Twelve slots in a motor core need insulation between the wire and the steel, 18,000 pieces a year.

Each slot lies between two teeth that are 30° apart and 3.2 mm wide. Measured from the motor's axis, the slot's floor is at 11.4 mm and the undersides of the tooth tips are at 19.1 mm, with 0.4 mm radii in the corners. The mouth between the tips is 2 mm wide and has to stay usable, since the wire is laid in through it afterwards. The core with its end plates is 31.1 mm long.

The wire is 1.2 mm thick. Its near side runs 1.83 mm from a tooth's centreline, and its outermost turn reaches 18.85 mm along the tooth. The supply is 22.2 V. The winding may reach 130 °C, and everything is varnished in place.

Between a tooth's flank, 1.6 mm from its centreline, and the wire at 1.83 there is 0.23 mm. Polyester film of 0.2 mm fits there with 0.03 mm left for varnish. It is ample for 22.2 V, and 130 °C is about its limit.

The film is laser-cut flat and folded hot over a form into an open trough: a floor, two flanks and two lips. The folds have a 0.4 mm outside radius, to lie in the slot's corners. The lips turn in under the tooth tips, because the outermost turn would otherwise lie close to bare steel there. They end 3.4 mm from the tooth's centreline, past the wire's far side at 3.03, and leave more than 3 mm between them, so the 2 mm mouth stays open. The liner is 31.1 mm long, flush with both end plates.

CAD program (FreeCAD, mm):

```python
"""Slot liner."""

import math
import FreeCAD as App
import Part
from FreeCAD import Vector

TEETH, SHEETS, SHEET_T = 12, 86, 0.35  # stacked to height, a sheet more or less
TOOTH_W = 3.2
SLOT_FLOOR = 11.4
SHOE_AT = 19.1
SLOT_ROUND = 0.4
PLATE_T = 0.5
LINER_T, LINER_LIP, VARNISH = 0.2, 1.8, 0.03
WOUND_L = SHEETS * SHEET_T + 2 * PLATE_T
TOOTH_PITCH = 360 / TEETH
HALF_PITCH = math.radians(TOOTH_PITCH / 2)


def beside_tooth(along, across):
    """A point given along and across a tooth, in the frame of the slot next to it."""
    return (along * math.cos(HALF_PITCH) + across * math.sin(HALF_PITCH), along * math.sin(HALF_PITCH) - across * math.cos(HALF_PITCH))


def slot_flank(inset=0.0):
    """The corners at the floor and under the shoe on one side of a slot."""
    across = TOOTH_W / 2 + inset
    root = (SLOT_FLOOR + inset - across * math.sin(HALF_PITCH)) / math.cos(HALF_PITCH)
    return [beside_tooth(root, across), beside_tooth(SHOE_AT - inset, across)]


def liner_line(inset):
    """One face of the liner's film, from lip to lip."""
    side = slot_flank(inset) + [beside_tooth(SHOE_AT - inset, TOOTH_W / 2 + LINER_LIP)]
    return [Vector(x, -y, 0) for x, y in side[::-1]] + [Vector(x, y, 0) for x, y in side]


def upright_edges(shape, points):
    """The edges that stand on the given points of the profile."""
    middles = [p + Vector(0, 0, WOUND_L / 2) for p in points]
    return [e for e in shape.Edges if any(e.CenterOfMass.distanceToPoint(m) < 1e-3 for m in middles)]


outer = liner_line(VARNISH)
inner = liner_line(VARNISH + LINER_T)
profile = Part.Face(Part.makePolygon(outer + inner[::-1] + outer[:1]))
liner = profile.extrude(Vector(0, 0, WOUND_L))

# the bends, without the ends of the lips
liner = liner.makeFillet(SLOT_ROUND, upright_edges(liner, outer[1:-1]))
liner = liner.makeFillet(SLOT_ROUND - LINER_T, upright_edges(liner, inner[1:-1]))

result = liner
Part.show(result)
```
